A tracked machine's hub gearbox must be held behind the end of its track frame, 20 places a year. Datum is the sprocket's axis. The frame's side wall ends 430 ahead of it and reaches from 183 below to 125 above; a top plate 20 thick lies on the wall, and a rail projects 15 past the wall's foot. Your piece is welded to the wall's inboard face. A stiffening flange will lie on top, 145 above the axis at the frame and rising 8 degrees rearward, and another underneath, 200 below. The gearbox has a flange of 370, a 269.9 spigot and 20 M20 threads on a 320 circle. It brings 43 kNm, reversing, and 113 kN of chain pull 195 outboard of its seat. There is 95 mm of room inboard of the wall, bolt heads included.

The chain pulls to one side of the plate, so bending sets the thickness. At the frame's end the notch for the rail leaves the plate 326 high. With 50 mm of S355 its modulus is 326 x 50² / 6 = 135,833 mm³, and 113 kN x 0.22 m = 25 kNm gives 183 MPa. Torque and direct pull add about 58. That is 241 against a yield of 335, before the flanges help.

It laps 110 over the frame's wall for welding, and a notch clears the rail by 2. The rear corners are rounded 190 and 180 about the gearbox.

Friction carries the reversing torque: 20 bolts x 161 kN x 0.15 x 0.16 m = 77 kNm. The bolts have 22 holes, so they don't locate anything; the spigot's bore of 270 H8 does. The outline is plasma-cut, then the seat is milled with the plate screwed down through five 6.6 holes. Four of these lie on a 360 circle, inside the 370 seat, where plain holes would leave the heads of their M6 cap screws 6 proud, in the cutter's way. They are counterbored 11 wide and 8 deep before the seat is milled, so the heads lie 2 under the face. Both faces are counterbored, because the plate is turned over for the machine's other side, and its seat is then on the other face.

CAD program (CadQuery, mm):

```python
"""Drive plate."""

from math import atan2, cos, degrees, radians, sin
import cadquery as cq


def polar(r, angle, centre=(0, 0)):
    return centre[0] + r * cos(radians(angle)), centre[1] + r * sin(radians(angle))


def heading(a, b):
    return degrees(atan2(b[1] - a[1], b[0] - a[0]))


def ring(pcd, count, centre=(0, 0), start=0):
    return [polar(pcd / 2, start + 360 * k / count, centre) for k in range(count)]


def mitre(a, b, c, by):
    """Corner b of the path a-b-c, with the path moved to its left."""
    turn = (heading(b, c) - heading(a, b) + 180) % 360 - 180
    return polar(by / cos(radians(turn / 2)), heading(a, b) + 90 + turn / 2, b)


CLEAR = {4: 4.5, 6: 6.6, 8: 9, 10: 11, 12: 13.5, 14: 15.5, 16: 17.5, 20: 22, 24: 26}  # clearance holes, ISO 273
EDGE_BREAK = 0.4  # at 45 degrees, on plates and tubes whose cut edges a hand meets
SPROCKET = (1610, 500)
JIG_HOLE = 6.6  # plates are screwed to the mill's table by these
JIG_SINK_D, JIG_SINK_H = 11, 8  # counterbore that sinks an M6 cap screw's head under a face to be milled
RAIL_H = 60
SHOE_UNDER = 45
SHOE_T = 12
GROUSER_H = 35
PIN_LINE_Z = SHOE_UNDER + SHOE_T + GROUSER_H
ROLLER_D = 160
ROLLER_Z = PIN_LINE_Z + RAIL_H + ROLLER_D / 2
FRAME_T = 20
FRAME_TOP = 625
FRAME_END_X = 1180
FOOT_Z = ROLLER_Z + 55
FOOT_BAR = (90, 30)
FRAME_BOTTOM = FOOT_Z + FOOT_BAR[1]
DRIVE_PLATE_T = 50
DRIVE_BOLTS = ring(320, 20, start=9)
DRIVE_SPIGOT = 270
DRIVE_JIG = [(-330, 0), *ring(360, 4)]
DRIVE_TOP, DRIVE_BOTTOM = [(1000, FRAME_TOP + 1.5 * FRAME_T), (1190, FRAME_TOP + 1.5 * FRAME_T), (SPROCKET[0], 715)], 300  # the flanges of the drive plate


def make_drive_plate():
    front, knee = 1070, mitre(*DRIVE_TOP, -FRAME_T / 2)
    heel = polar(635, heading(*DRIVE_TOP[1:]), knee)
    notch = FRAME_END_X + 2, FRAME_BOTTOM + 2  # clears the roller rail
    corners = [(front, notch[1], 0), (*notch, 0), (notch[0], DRIVE_BOTTOM, 0), (heel[0], DRIVE_BOTTOM, 190), (*heel, 180), (*knee, 0), (front, knee[1], 0)]
    corners = [(x - SPROCKET[0], z - SPROCKET[1], r) for x, z, r in corners]

    plate = cq.Workplane("XY").polyline([c[:2] for c in corners]).close().extrude(DRIVE_PLATE_T / 2, both=True)
    for x, y, r in corners:
        if r:
            plate = plate.edges("|Z").edges(cq.selectors.NearestToPointSelector((x, y, 0))).fillet(r)
    plate = plate.faces("|Z").edges().chamfer(EDGE_BREAK)

    plate = (
        plate.faces(">Z").workplane(origin=(0, 0, 0))
        .hole(DRIVE_SPIGOT)  # spigot of the hub gearbox, H8
        .pushPoints(DRIVE_JIG).hole(JIG_HOLE)
    )
    for face in ("<Z", ">Z"):  # in both faces, as the seat is on either one
        plate = plate.faces(face).workplane(origin=(0, 0, 0)).pushPoints(DRIVE_JIG[1:]).hole(JIG_SINK_D, JIG_SINK_H)
    return plate.faces(">Z").workplane(origin=(0, 0, 0)).pushPoints(DRIVE_BOLTS).hole(CLEAR[20])


result = make_drive_plate()
```
